Needed: the last piece of cloth on the back of a powered glove's finger, the same for all four fingers. It anchors the outer end of a bellows and folds under it. 80,000 a year.

- Datum: middle of the seam to the next panel, y toward the tip. That seam is 25 mm wide and crowned to R40.
- Folds 60° at y = 15. The wearer's joint lies 8.6 mm under the face there.
- Another steel foot, 6 mm wide and 0.8 mm thick, crosses the seam and lies flush in the face up to y = 3, under its own patch.
- A steel anchor's foot, 0.8 mm thick and up to 9 mm wide, lies flush in its face from y = 31 to 39. A patch 13 mm wide is sewn over it from y = 29.5 to 41.
- The anchor pushes toward the tip with up to 20 N, 12.4 mm above the face, and pulls back under suction.
- A stretch pocket for the fingertip is sewn underneath, round sides and end.
- The end should not overhang the finger: 55 mm at most.

The anchor's push has to reach the seam as tension in the cloth: 20 N over a section of 25 x 2 mm is 0.4 MPa, light work for knit-faced neoprene. The cloth stretches, and has to: with the joint 8.6 mm under the face, the back of the finger grows by 9 mm in a fold of 60°.

The push also tips the anchor's foot, by 20 N x 12.4 mm = 0.25 N m. The foot's outer end bears on the fingertip, and the seams beside its patch must hold the inner end down. Over a foot 8 mm long that takes at least 31 N, which a pull test on a sewn sample still has to prove. The 2 mm thickness lets the 0.8 mm foot sink in flush and still leaves 1.2 mm over the finger.

Length follows from the anchor. Its patch ends at y = 41, and the panel runs on to 46.5. Those 5.5 mm give the pocket's seam, 1.5 mm in from the edge, its own strip of cloth clear of the patch.

The sides are straight and parallel at 25 mm, and the end is a full half circle of R12.5. The pocket's seam runs round it in one pass, with no corner to turn. Since the shape is symmetrical and the seam is alike on every finger, one cutting die serves all four. The blank is heat-set to the R40 crown.

The part in FreeCAD (millimetres):

```python
"""Fingertip panel."""

import math
import FreeCAD as App
import Part
from FreeCAD import Vector

CLOTH = 2  # faced neoprene
CROWN_R = 40  # the cloth is crowned across each finger
FINGER_W = 25
TIP_PAST = 19.5
SEAM_BACK = 7  # a cross seam lies under a clip, this far before the next bellows
TIP_BELLOWS_L = 20
TIP_L = SEAM_BACK + TIP_BELLOWS_L + TIP_PAST


def crown(radius, start, end, thickness=CLOTH):
    """Cloth that is crowned about y; its outside touches z = 0."""
    base = Vector(0, start, -radius)
    outside = Part.makeCylinder(radius, end - start, base, Vector(0, 1, 0))
    inside = Part.makeCylinder(radius - thickness, end - start, base, Vector(0, 1, 0))
    return outside.cut(inside)


def tip_outline(height):
    """Outline of the fingertip, seen from the crown's axis, on a plane this far above the axis.

    The finger's width is measured on the middle layer of the cloth, and the cut edges
    stand square to the cloth.
    """
    r = FINGER_W / 2
    middle_r = CROWN_R - CLOTH / 2

    def point(degrees):
        t = math.radians(degrees)
        wrap = math.asin(r * math.cos(t) / middle_r)
        return Vector(height * math.tan(wrap), TIP_L - r + r * math.sin(t), height - CROWN_R)

    def arc(start, end, steps=30):
        angles = [start + (end - start) * i / steps for i in range(steps + 1)]
        curve = Part.BSplineCurve()
        curve.interpolate(Points=[point(a) for a in angles], Parameters=[float(a) for a in angles])
        return curve.toShape()

    right, left = point(0), point(180)
    low_right = Vector(right.x, -1, right.z)
    low_left = Vector(left.x, -1, left.z)
    return Part.Wire([
        Part.LineSegment(low_right, right).toShape(),
        arc(0, 90),
        arc(90, 180),
        Part.LineSegment(left, low_left).toShape(),
        Part.LineSegment(low_left, low_right).toShape(),
    ])


pattern = Part.makeLoft([tip_outline(CROWN_R - 10), tip_outline(CROWN_R + 1)], True, True)
panel = crown(CROWN_R, 0, TIP_L + 1).common(pattern)

result = panel
Part.show(result)
```
